A wheeled granulator of up to 800 kg stands on a folded steel deck with a welded frame below. This part is the frame's front cross member. Millimetres: x right from the middle, y back from the front, z up from the floor.

- It lies under the deck (underside z = 135), with its front at y = 2.
- Two lengthwise members, 50 x 50, butt against its rear at y = 52, centred on x = ±170.
- The deck needs support to the left as far as x = -280.
- At the right, a lever about x = 230, y = 8 turns within a radius of 32.5 at the same height.
- Keep 75 clear above the floor.
- Worst load: one front castor carries 2.6 kN, up to 213 outside a lengthwise member's centre, and twists that member.
- Hands reach its ends during cleaning. It is painted with the frame.
- 150 a year.

The castor twists the lengthwise member with 2.6 kN x 213 mm, about 554 N·m. If this cross member took all of that in bending, 50 x 50 x 3 square tube (section modulus about 7,800 mm³) would see 71 MPa. That is well inside S235, and the deck helps.

The 50 mm size also matches the members that butt against it, so their ends are cut square. Their sides take fillet welds, except the outer side of the right-hand one, which is flush with this tube's end and takes a butt weld. Above and below, their walls meet this tube's 6 mm corner radius; the weld fills that groove, and stays flush on top, where the deck lies. The underside comes to z = 85.

It is 495 long, from x = -300 to 195. The right end is flush with the outside of the right-hand member and stays 2.5 clear of the lever's circle, which begins at x = 197.5. The left end goes 20 past the support asked for.

Sawing to length is the only forming step. Both ends stay open, so their edges are brushed to a 0.3 break for the hands that clean round them.

The model, in FreeCAD:

```python
"""Sill: the front cross member, drawn about its own middle, which lies at x = -52.5, y = 27, z = 110 in the machine."""

import FreeCAD as App
import Part
from FreeCAD import Vector


def bar(half, radius, x0, x1):
    """A square bar with rounded corners, from x0 to x1."""
    box = Part.makeBox(x1 - x0, 2 * half, 2 * half, Vector(x0, -half, -half))
    corners = [e for e in box.Edges if abs(e.CenterOfMass.x - (x0 + x1) / 2) < 1e-6]
    return box.makeFillet(radius, corners)


EDGE_BREAK = 0.3  # sheet blanks and open tube ends are brushed; the edge break is drawn on the pieces that a hand meets
TUBE, TUBE_WALL = 50, 3
SILL_X = (-300, 195)
length = SILL_X[1] - SILL_X[0]
size = TUBE
wall = TUBE_WALL
open_ends = True

outer, inner = size / 2, size / 2 - wall
part = bar(outer, 2 * wall, -length / 2, length / 2)
part = part.cut(bar(inner, wall, -length / 2, length / 2))
if open_ends:
    end_edges = [e for e in part.Edges if abs(abs(e.CenterOfMass.x) - length / 2) < 1e-6]
    part = part.makeChamfer(EDGE_BREAK, end_edges)

result = part
Part.show(result)
```
